To refill a cookie press, the cook presses a button and pulls the toothed rod back. The button must lift both the holding catch and the drive pawl out of the teeth. Datum: the rod's axis and the head's front face; x runs toward the grip, and the button sits on the far side, at negative x.

- Opening in the head: 14.8 mm wide, from the front face to 8.2 mm behind it. The skin there lies between x = −25.6 and −29.6.
- The collar's floor closes the front face. Inside, a wall 14.2 mm behind the front face limits the height.
- Rod: 9 mm square, passes through the middle.
- Catch: its edge at x = 3.5, within 2 mm of the front face. Pawl: edge at x = 3.8, 11.6 mm behind the front face at rest. Both edges are 16.4 mm wide. Both must be pushed beyond the tooth tips at x = 4.5.
- Travel 3 mm, ended by a fixed stop, 8 mm wide and reaching from the front face to 8 mm behind it, at x = −20.2. The catch's spring brings the button back.
- It must not fall out. 200,000 a year.

The rod is in the way, so the button is a fork. Two prongs, each 2.6 mm wide at the root and 2.0 mm at the tip, pass the rod on either side and push on catch and pawl beyond it. The lower part of each prong ends 0.3 mm short of the catch; the rest is cut back to x = 2.3 for the pawl. Neither is touched until the button is pressed, and 3 mm then moves the catch by 2.7 mm.

Outside, the thumb finds a rounded block of 14.4 × 7.9 mm. It stands 5.4 mm proud of the skin and still 2.4 mm when pressed. Behind it the button is 13.9 mm high, and this shoulder catches inside the head's wall, so it cannot fall out. The shoulder's inner face meets the fixed stop.

ABS is enough for a thumb's push. The button is moulded in one straight pull along its travel, parted at the shoulder, with the thumb block cored out to keep the walls even.

The model, in OpenSCAD:

```openscad
// Button. Its two prongs reach past the rod and push catch and pawl out of the teeth.

$fn = 96;
eps = 0.01;

WALL = 2.2;
DRAFT = 0.6;
PLAY = 0.2;
ROD_W = 9;
PITCH = 3.5;
TOOTH_H = 1.8;
LAND = 0.3;
ROOT = 0.9;
ROOT_X = ROD_W / 2 - TOOTH_H;
CATCH_T = 1.8;
CATCH_Y = 0.1;
BUTTON_W = 14.4;
BUTTON_H = 8;
BUTTON_X = -35;
SHOULDER_X = -25.4;
PRONG_H = 14;
PRONG_X = 2.3;
SLOPE = TOOTH_H / (PITCH - LAND - ROOT);
CATCH_X = ROOT_X + SLOPE * (CATCH_Y + CATCH_T - ROOT);

// Places the children at the corner centres of a rounded rectangle.
module corners(size, r) {
    for (x = [-1, 1], y = [-1, 1])
        translate([x * (size[0] / 2 - r), y * (size[1] / 2 - r), 0])
            children();
}

// Rectangle extruded along z; a positive taper narrows it.
module tapered_rect(size, h, taper) {
    linear_extrude(height = h, scale = [for (s = size) 1 - 2 * h * tan(taper) / s])
        square(size, center = true);
}

// Drafted corner post with a rounded top edge; its foot sinks into the prongs.
module button_corner(r, h, taper, fillet, steps = 24) {
    arc_x = r - (h - fillet) * tan(taper) - fillet / cos(taper);
    rotate_extrude()
        polygon(concat(
            [[0, -eps], [r - eps, -eps], [r, 0]],
            [for (i = [0 : steps])
                let (a = taper + (90 - taper) * i / steps)
                [arc_x + fillet * cos(a), h - fillet + fillet * sin(a)]],
            [[0, h]]
        ));
}

module button() {
    translate([SHOULDER_X, 0, (CATCH_Y + BUTTON_H) / 2])
        rotate([0, -90, 0])
            hull()
                corners([BUTTON_H - CATCH_Y, BUTTON_W], 1.5)
                    button_corner(1.5, SHOULDER_X - BUTTON_X, 1, 1.2);
}

module prongs() {
    translate([SHOULDER_X, 0, (CATCH_Y + PRONG_H) / 2])
        rotate([90, 0, 90])
            tapered_rect([BUTTON_W, PRONG_H - CATCH_Y], CATCH_X - 0.3 - SHOULDER_X, DRAFT);
}

module tip_step() {
    translate([PRONG_X, -BUTTON_W / 2, 2.4])
        cube([2, BUTTON_W, PRONG_H]);
}

module rod_gap() {
    translate([SHOULDER_X + WALL, 0, 0])
        rotate([90, 0, 90])
            tapered_rect([ROD_W + PLAY, 3 * PRONG_H], 40, -DRAFT);
}

module hollow() {
    translate([BUTTON_X + 2, 0, BUTTON_H / 2])
        rotate([90, 0, 90])
            hull()
                corners([ROD_W - 0.5, BUTTON_H - 4], 1)
                    cylinder(h = 40, r1 = 1, r2 = 1 + 40 * tan(DRAFT));
}

difference() {
    union() {
        button();
        prongs();
    }
    tip_step();
    rod_gap();
    hollow();
}
```
